- Shuts the inner half of a hollow drone arm from below, over two loose motor wires, and stays flush with the arm.
- Datum: rotor axis at the arm's underside; x outward along the arm, y to the left, z up; mm.
- Arm: the channel is 9.4 wide between its walls. Its lower edge steps up from z 0 to 3.7, between x −48.6 and −52.0 on the −y side, and −52.8 and −56.2 on the other. It then bends toward the fold post's sleeve, 7.8 in diameter at this height, at (−71.9, −10.6), and narrows to about 3.5 there.
- Arm's bosses: 1.1 pilot holes at (−32.8, 0), face at z 7.6, and at (−60.6, −1.1), face at z 6.3.
- A second cover begins at x −28.7. Two tongues of it rest on this part as far as x −29.9, at z 1.1 and 1.9 to 4.4 on either side of the middle.
- Handled whenever the arm is folded. 300,000 a year.

This is a lid that hands press on, so it sits inside the walls rather than on them: an ABS plate 1.1 mm thick and 9.2 mm wide, with 0.1 mm of gap on each side. It climbs the 3.7 mm step with the arm and ends in an arc, 0.2 mm clear of the post's sleeve. On that step it lies in the arm's own slope, from a line through (−48.6, −5.7) and (−52.8, 5.7) at z 0 to one 3.4 mm further in at z 3.7, and is trimmed to the room between the walls. A slope drawn between the narrower plate's own corners would be skewed against the arm's: its edge would hang up to 0.8 mm below the arm on the +y side and lie as far inside on the other. Moulding it takes a parting that steps with the plate, but no slides.

Two 1.4 mm screws hold it, one of them close to the outer end, where the neighbour's tongues rest on it. At x −32.8 the arm's boss ends 7.6 mm up. A cup of 5.4 mm diameter rises to meet it and sinks the screw's head deep inside, with 1.1 mm of plastic under it. A lower cup does the same at the neck.

A pad, 2.4 mm wide, stands on the inner face between the two tongues. It takes the gate, so the outside has no scar.

The part in CadQuery (millimetres):

```python
"""Front right cover."""

import math
import cadquery as cq

ARM_WALL = 1.0
PLATE = 1.1
RIB_DRAFT = 0.6
SEAM = 0.1
CLEAR_D = 1.6
COUNTERBORE_D = 3.0
CUP_D = 4.8
CUP_H = 2.6
GRIP = 1.1
BEAM_HALF, ARM_DRAFT, NECK_LOW = 5.7, 1.5, 3.7
NECK_WALLS, NECK_ROOF = (1.8, 1.8, 2.8), 1.5  # at the ramp, the bend and the ring, and over the last two: they bear a hand's push on the rotor
PIVOT, ROTOR, ANGLE = (21.5, -19), (81.5, -60.1), -26
POD, PEAK, NECK = 11.2, 13.6, 11.0  # heights at pod, peak and neck
RAMP = (-52.8, -48.6, 3.4)
BEND = ((-61.5, -5.7), (-56.7, 5.7))
ROOT_SCREW = (-60.6, 1.1)
CUP = 7.6  # height of the boss's face at the outer screw
RING_R = 4.4
SLEEVE_R = 3.85
COVER_SEAM = -28.7
COVER_SCREW = (-32.8, 0)
DEEP_CUP_D = 5.4
GATE_PAD_W = 2.4
UP = cq.Vector(0, 0, 1)


def slope(degrees):
    return math.tan(math.radians(degrees))


def turned(point, degrees):
    c, s = math.cos(math.radians(degrees)), math.sin(math.radians(degrees))
    return c * point[0] - s * point[1], s * point[0] + c * point[1]


def inset(points, by):
    """The clockwise outline with every side moved inward."""
    moved = []
    for before, p, after in zip(points[-1:] + points[:-1], points, points[1:] + points[:1]):
        m, n = (p - before).cross(UP).normalized(), (after - p).cross(UP).normalized()
        moved.append(p + (m + n) * (by / (1 + m.dot(n))))
    return moved


def arm_pivot():
    return turned((PIVOT[0] - ROTOR[0], PIVOT[1] - ROTOR[1]), -ANGLE)


def stations(z, wall):
    """The beam's two edges at height z: at the pod, at both ends of the ramp, at the bend and at the ring."""
    first, second, run = RAMP
    pivot = cq.Vector(*arm_pivot())
    neck_way = ((cq.Vector(*BEND[0]) + cq.Vector(*BEND[1])) * 0.5 - pivot).normalized()
    across = neck_way.cross(UP) * (RING_R - SEAM)
    edges = []
    for side, x, bend, end in zip((-1, 1), (first, second), BEND, (pivot + across, pivot - across)):
        y = side * BEAM_HALF
        edges.append([cq.Vector(-3, y), cq.Vector(x, y), cq.Vector(x - run, y), cq.Vector(*bend), end])
    outline = inset(edges[0] + edges[1][::-1], wall + z * slope(ARM_DRAFT))
    return list(zip(outline[:5], outline[:4:-1]))


def eased(before, p, after, ease):
    """Control points of the curve that rounds the corner p."""
    a, b = (before - p).normalized(), (after - p).normalized()
    back = 2 * ease / (a + b).Length
    return [p + a * back, p, p + b * back]


def section(a, b, c, d, ease):
    """A closed wire through four points; ease rounds the upper two corners."""
    if not ease:
        return cq.Wire.makePolygon([a, b, c, d], close=True)
    right, left = eased(b, c, d, ease), eased(c, d, a, ease)
    return cq.Wire.assembleEdges([
        cq.Edge.makeLine(a, b),
        cq.Edge.makeLine(b, right[0]),
        cq.Edge.makeBezier(right),
        cq.Edge.makeLine(right[2], left[0]),
        cq.Edge.makeBezier(left),
        cq.Edge.makeLine(left[2], a),
    ])


def beam(lows, highs, walls, step, ease=0.0):
    """The beam and its cranked neck, between the given heights and inside the given walls at each station."""
    wires = []
    for k, (low, high, wall) in enumerate(zip(lows, highs, walls)):
        shift = step if k in (1, 2) else 0
        a, b = (p + UP * low for p in stations(low, wall)[k])
        d, c = (p + cq.Vector(shift, 0, high) for p in stations(high, wall)[k])
        wires.append(section(a, b, c, d, ease))
    return cq.Workplane(obj=cq.Solid.makeLoft(wires, True))


def boss(place, d, z0, z1, draft=RIB_DRAFT):
    """A round boss, d across at z0 and narrowing by draft toward z1."""
    height = abs(z1 - z0)
    way = cq.Vector(0, 0, math.copysign(1, z1 - z0))
    cone = cq.Solid.makeCone(d / 2, d / 2 - height * slope(draft), height, cq.Vector(*place, z0), way)
    return cq.Workplane(obj=cone)


# drawn as wide as the arm, so that the step lies in the arm's own slope, and trimmed to the room between the walls
lows = (0, 0, NECK_LOW, NECK_LOW, NECK_LOW)
plate = beam(lows, [z + PLATE for z in lows], (0,) * 5, PLATE)

wall = ARM_WALL + SEAM
room = beam(
    (-1,) * 5,
    (POD - wall, PEAK - wall, NECK - wall, NECK - NECK_ROOF, NECK - NECK_ROOF),
    (wall, wall, *(w + SEAM for w in NECK_WALLS)),
    wall,
    ease=1 - 0.6 * wall,
)
cover = plate.intersect(room)

# the end at the seam, and the room for the sleeve
end = COVER_SEAM - 2 * SEAM
cover = cover.cut(
    cq.Workplane("XY", origin=(end, 0, -1)).box(20 - end, 40, 6, centered=(False, True, False))
)
cover = cover.cut(
    cq.Workplane("XY", origin=(*arm_pivot(), 0)).circle(SLEEVE_R + 0.3).extrude(10)
)

# gate pad
cover = cover.union(
    cq.Workplane("XY", origin=(COVER_SCREW[0], 0, PLATE / 2))
    .box(end - COVER_SCREW[0], GATE_PAD_W, 1.5 * PLATE, centered=(False, True, False))
)

# place of each screw, with the heights of the cover's face and of the joint, and the width of its boss
for place, face, joint, d in (
    (COVER_SCREW, 0, CUP, DEEP_CUP_D),
    (ROOT_SCREW, NECK_LOW, NECK_LOW + CUP_H, CUP_D + 0.1),
):
    cover = cover.union(boss(place, d, face + PLATE / 2, joint))
    # counterbore from the face, and clearance hole out through the joint face
    cover = cover.cut(boss(place, COUNTERBORE_D, joint - GRIP, face - 0.5, -RIB_DRAFT))
    cover = cover.cut(
        cq.Workplane("XY", origin=(*place, joint - 2 * GRIP)).circle(CLEAR_D / 2).extrude(2 * GRIP + 0.1)
    )

result = cover.mirror("XZ")
```
